Under the grip of a spray gun, the painter turns this knob with two fingers, often gloved, to set the air flow. It sits on a 4.5 mm aluminium stem that ends 12.8 mm below the port's face when shut and moves 3 mm further out in four turns; the stem has a 1.5 mm cross hole 8.6 mm below the face. A fixed 14 mm hexagon round the stem ends at 5.5 mm and must not be touched. The air hose's axis passes 22 mm away, so the knob may be 20 mm across at most. Allow for 0.3 N·m at the end stops, paint mist and thinners. Yearly quantity: 30,000.

The fixed hexagon is as wide as a handy knob, so a knob close to it would leave fingers rubbing on its corners. This one has a 6.6 mm neck, 4.5 mm long, that carries the grip outward. With the valve shut, the neck starts 0.6 mm clear of the hexagon and the knurl begins 5.5 mm beyond it.

The grip is 13.4 mm across with a diamond knurl for gloves, and leaves the hose ample room.

A 1.5 mm cross hole in the neck takes a pin through knob and stem, so the knurl stays unbroken. At 0.3 N·m each end of the pin carries 300 / 4.5 = 67 N. A 6 mm long pin reaches 0.73 mm into the neck's wall on each side, so that is 61 MPa, well within aluminium 6061-T6.

The knob is turned, knurled and reamed to 4.55 mm in one piece of bar, then cross-drilled and anodised.

The model, in FreeCAD:

```python
"""Flow knob. z = 0 is the neck's end next to the hexagon, 6.1 mm below the port's face with the valve shut;
z points away from the port, so the knob is drawn upside down."""

from math import pi
import FreeCAD as App
import Part
from FreeCAD import Vector

KNURL_PITCH = 2
KNURL_DEPTH = 0.3
STEM_D = 4.5
SMALL_KNOB_D = 13.4
SMALL_KNOB_H = 6.5
KNOB_BORE = STEM_D + 0.05
NECK_D = 6.6
FLOW_NECK = 4.5
KNOB_PIN_D = 1.5
KNOB_PIN_Z = 2.5


def turned(outline, bore):
    """A piece from bar: outline and through bore."""
    points = [(bore, outline[0][1]), *outline, (bore, outline[-1][1])]
    wire = Part.makePolygon([Vector(d / 2, 0, z) for d, z in points + points[:1]])
    return Part.Face(wire).revolve(Vector(0, 0, 0), Vector(0, 0, 1), 360)


def knurled(piece, start, end):
    # A diamond knurl between two points of a knob's outline; it is rolled, and drawn as cut grooves
    d, z, width = start[0], (start[1] + end[1]) / 2, end[1] - start[1]
    count = round(pi * d / KNURL_PITCH)
    corners = [(-KNURL_DEPTH, 0), (0.1, -0.55), (0.1, 0.55), (-KNURL_DEPTH, 0)]
    profile = Part.Face(Part.makePolygon([Vector(x, y, -width * 0.7) for x, y in corners]))
    for hand in (30, -30):
        groove = profile.extrude(Vector(0, 0, width * 1.4))
        groove.rotate(Vector(0, 0, 0), Vector(1, 0, 0), hand)
        groove.translate(Vector(d / 2, 0, z))
        grooves = []
        for i in range(count):
            copy = groove.copy()
            copy.rotate(Vector(0, 0, 0), Vector(0, 0, 1), i * 360 / count)
            grooves.append(copy)
        piece = piece.cut(grooves)
    return piece


def small_knob_outline(neck):
    d, top = SMALL_KNOB_D, neck + SMALL_KNOB_H
    return [(NECK_D, 0), (NECK_D, neck), (d - 0.8, neck), (d, neck + 0.4), (d, top - 0.6), (d - 1.2, top)]


neck = FLOW_NECK

outline = small_knob_outline(neck)
knob = knurled(turned(outline, KNOB_BORE), *outline[3:5])

# The cross hole through the neck
pin_hole = Part.makeCylinder(
    KNOB_PIN_D / 2, SMALL_KNOB_D, Vector(0, SMALL_KNOB_D / 2, KNOB_PIN_Z), Vector(0, -1, 0)
)

result = knob.cut(pin_hole).removeSplitter()
Part.show(result)
```
